- Roller that bends a toothed belt inward by pressing on its smooth back, and keeps it from wandering.
- Belt: 16 mm wide, steel cord, running in both directions at about 1 m/s.
- Tension is up to 260 N on each side, so at most 520 N on the roller.
- It turns on two 15 x 28 x 7 mm ball bearings, whose inner rings slide on a fixed 15 mm stud. The load stands still while the roller turns.
- The belt's path is laid out for a 40 mm running diameter.
- Room along the axis: other pulleys end 5 mm below the belt, and a washer and bolt head need all but 4 mm above it.
- Four per robot, 100 a year.

Since the load stands still and the outer rings turn, these must be tight in the roller or they would creep. Both seats are therefore bored slightly under 28 mm, each 7 mm deep, one from each end. Between them a 24 mm bore leaves 2 mm shoulders, which set the bearings 7 mm apart.

The roller is turned from 6061-T6. At 520 N each bearing carries 260 N, and the 6 mm wall round it is ample, so steel would only add weight.

The belt runs in a track 40 mm across and 18 mm wide, 1 mm wider than the belt on each side. Flanges of 47 mm stand 3.5 mm above the track and hold the belt's edges. They are 1.5 mm thick, so the whole roller is 21 mm long and reaches 2.5 mm past the belt at each end, inside the room given.

The model, in FreeCAD:

```python
"""Drive idler. z is the height above the robot's floor; the belt runs from z = 279 to 295."""

import FreeCAD as App
import Part
from FreeCAD import Vector

EDGE = 0.5  # lead-in chamfer
N7 = -0.015
BEARINGS = {"6800": (10, 19, 5), "6801": (12, 21, 5), "6001": (12, 28, 8), "6902": (15, 28, 7),
            "6005": (25, 47, 12), "6906": (30, 47, 9), "6208": (40, 80, 18)}  # bore, outside, width
DRIVE_Z = (278, 296)
IDLER_D = 40
IDLER_FLANGE_D = 47
IDLER_FLANGE_T = 1.5


def idler_roller(faces):
    low, high = faces[0] - IDLER_FLANGE_T, faces[1] + IDLER_FLANGE_T
    _, seat, wide = BEARINGS["6902"]
    outside = [(IDLER_FLANGE_D, faces[0]), (IDLER_D, faces[1]), (IDLER_FLANGE_D, high)]
    inside = [(seat + N7, low + wide), (24, high - wide), (seat + N7, high)]
    return low, outside, inside


DRIVE_ROLLER = idler_roller(DRIVE_Z)


def contour(start, steps):
    """(radius, z) along a row of steps."""
    points = []
    for d, to in steps:
        points += [(d / 2, start), (d / 2, to)]
        start = to
    return points


def half_section(start, outside, inside):
    """The corners of a turned piece's half section, up the outside and down the inside, each outer one chamfered."""
    corners = [Vector(r, 0, z) for r, z in contour(start, outside) + contour(start, inside)[::-1]]
    points = []
    for before, p, after in zip(corners[-1:] + corners, corners, corners[1:] + corners[:1]):
        a, b = p - before, after - p
        shortest = min(a.Length, b.Length)
        a.normalize()
        b.normalize()
        if a.cross(b).y < -0.9:
            c = EDGE if shortest >= 2 else 0.3 if shortest >= 1.2 else 0.2
            points += [p - a * c, p + b * c]
        else:
            points.append(p)
    return points


def turn(turned):
    points = half_section(*turned)
    section = Part.Face(Part.makePolygon(points + points[:1]))
    return section.revolve(Vector(0, 0, 0), Vector(0, 0, 1), 360)


result = turn(DRIVE_ROLLER)
Part.show(result)
```
